Each press on a mechanical pipette's button must move a toothed rack by whole teeth. This pawl hangs in the button's carrier and does the pushing. Sizes are from its pivot; "out" is toward the rack.

- Pivot: a 2.5 mm steel pin across a slit, 2.1 mm wide at its narrowest, with 4.2 mm of room above the pin.
- Rack: 1 mm pitch, tips 5.8 mm and roots 6.4 mm out. The notches have a level floor, to be met 24.5 mm below the pivot; they are 0.2 mm high at the root and 0.85 mm at the mouth.
- Cam: its wall holds the pawl within 3.8 mm out until release. On the way up, an edge bevelled at 33° must fold it in again.
- Springs: one pushes out with 2 N, 7 mm below the pivot. Another fills the space beyond 2 mm inboard, from 11 mm down.
- Load: 35 N on one tooth, without slipping out.
- 15 to 40 °C; cleaning moisture may enter.
- 20,000 a year.

A thin point has to carry the whole thumb force and stay in its tooth. The edge lies 6.4 mm out and 24.5 mm below the pivot, so the load itself turns it out into the rack, with 35 x 6.4 / 24.5 = 9 N.

The point ends in a 0.15 mm land that fits the 0.2 mm root. Behind it a 30° ramp clears the next tooth and rides on the cam's edge. With the load at the very tip, the worst section is 0.3 mm high: 35 x 0.26 x 6 / (1.9 x 0.3²) = 320 MPa. That is about where soft stainless yields, and 420 is a stainless grade that hardens. The shape is flat, so it is blanked from 1.9 mm strip, then hardened and ground at the point.

The eye is 7.2 mm across with a 2.65 mm hole. This leaves 2.3 mm of web, more than the thickness, which pierces cleanly. The back edge leans 5.4°. Folded by 6°, it stands almost upright, square to its spring and 0.7 mm clear of the other one.

The part in OpenSCAD (millimetres):

```openscad
// Pawl.

$fn = 96;

PAWL_X = 5.2;
PAWL_L = 24.5;
PAWL_T = 1.9;
PAWL_RAMP = 30;
PAWL_EYE = 3.6;
PAWL_BACK = 1;
PAWL_HEEL = 1.3;
PAWL_LAND = 0.15;
PAWL_NOSE = 2.8;
PAWL_FILLET = 1;
RACK_X = 14;
RACK_T = 3;
TOOTH_H = 0.6;
PIN_D = 2.5;
PAWL_REACH = RACK_X - RACK_T + TOOTH_H - PAWL_X;
PAWL_EDGE = [[PAWL_REACH, -PAWL_L], [PAWL_REACH, PAWL_LAND - PAWL_L]];

// rounded heel, tangent to the sloping back and to the bottom edge
BACK_TILT = atan((PAWL_HEEL + PAWL_BACK) / PAWL_L);
HEEL_C = [PAWL_HEEL + PAWL_FILLET * (1 - sin(BACK_TILT)) / cos(BACK_TILT), PAWL_FILLET - PAWL_L];
HEEL_STEPS = 24;
HEEL_ARC = [
    for (i = [0 : HEEL_STEPS])
        let (a = 180 + BACK_TILT + (90 - BACK_TILT) * i / HEEL_STEPS)
        HEEL_C + PAWL_FILLET * [cos(a), sin(a)]
];

PAWL_ARM = concat(
    [[-PAWL_BACK, 0]],
    HEEL_ARC,
    PAWL_EDGE,
    [
        [PAWL_REACH - PAWL_NOSE, PAWL_LAND - PAWL_L + PAWL_NOSE * tan(PAWL_RAMP)],
        [2.2, 0]
    ]
);
PAWL_HOLE = PIN_D + 0.15;

module pawl_outline() {
    // fillets the inner corners at the eye and above the nose
    offset(r = -PAWL_FILLET)
        offset(delta = PAWL_FILLET)
            union() {
                polygon(PAWL_ARM);
                circle(r = PAWL_EYE);
            }
}

module pawl() {
    linear_extrude(height = PAWL_T)
        difference() {
            pawl_outline();
            circle(d = PAWL_HOLE);
        }
}

pawl();
```
